- Covers a round access hole at the root of a robot's forked forearm. A fitter reaches twelve screws through the hole, so the cap must come off.
- Datum: forearm axis on the floor of a recess, z toward the wrist.
- Recess: 72 across and 4 deep, as cast; the hole in its floor is 52 across.
- Threads in the floor: four M3, 7 deep, on a 61 circle, first at 45°.
- A 3 mm rubber seal, squeezed to 2.4, goes underneath.
- The wrist swings about a cross axis at z = 74 and sweeps a radius of 63.
- Coolant mist and fine chips; no load but the screws.
- Quantity: 250 a year.

The wrist comes within 11 mm of the recess floor, and seal, cap and screw heads must share that. A flat disc of 2.5 mm steel with button heads adds up to 2.4 + 2.5 + 1.65 = 6.6, which leaves about 4 free.

The disc is 70 across, so the recess places it with 1 mm to spare all round. It overlaps the hole by 9, a land wide enough for the seal with the M3 screws through its middle. Four 3.4 holes on the 61 circle are all the machining it has. An M3 × 10 keeps 5 mm in the thread.

I laser-cut it from DC01 and paint it. A pressed cup would be stiffer, but it needs a tool, and a disc this small is stiff enough to squeeze the seal.

The part in OpenSCAD (millimetres):

```openscad
// Root cap. z = 0 is its underside, which lies on the squeezed seal, 2.4 above the floor of the recess.

$fn = 96;

eps = 0.01;

CLEAR = 3.4;  // for M3 screws
LID_THICK = 2.5;
ROOT_CAP = 70;
ROOT_TAPS_PCD = 61;
ROOT_TAPS_COUNT = 4;
ROOT_TAPS_FIRST = 45;


module ring(pcd, count, first = 0) {
    for (k = [0 : count - 1])
        rotate([0, 0, first + 360 * k / count])
            translate([pcd / 2, 0, 0])
                children();
}


// A piece cut from sheet, with clearance holes for the given screws.
difference() {
    cylinder(d = ROOT_CAP, h = LID_THICK, $fn = 180);
    ring(ROOT_TAPS_PCD, ROOT_TAPS_COUNT, ROOT_TAPS_FIRST)
        translate([0, 0, -eps])
            cylinder(d = CLEAR, h = LID_THICK + 2 * eps);
}
```
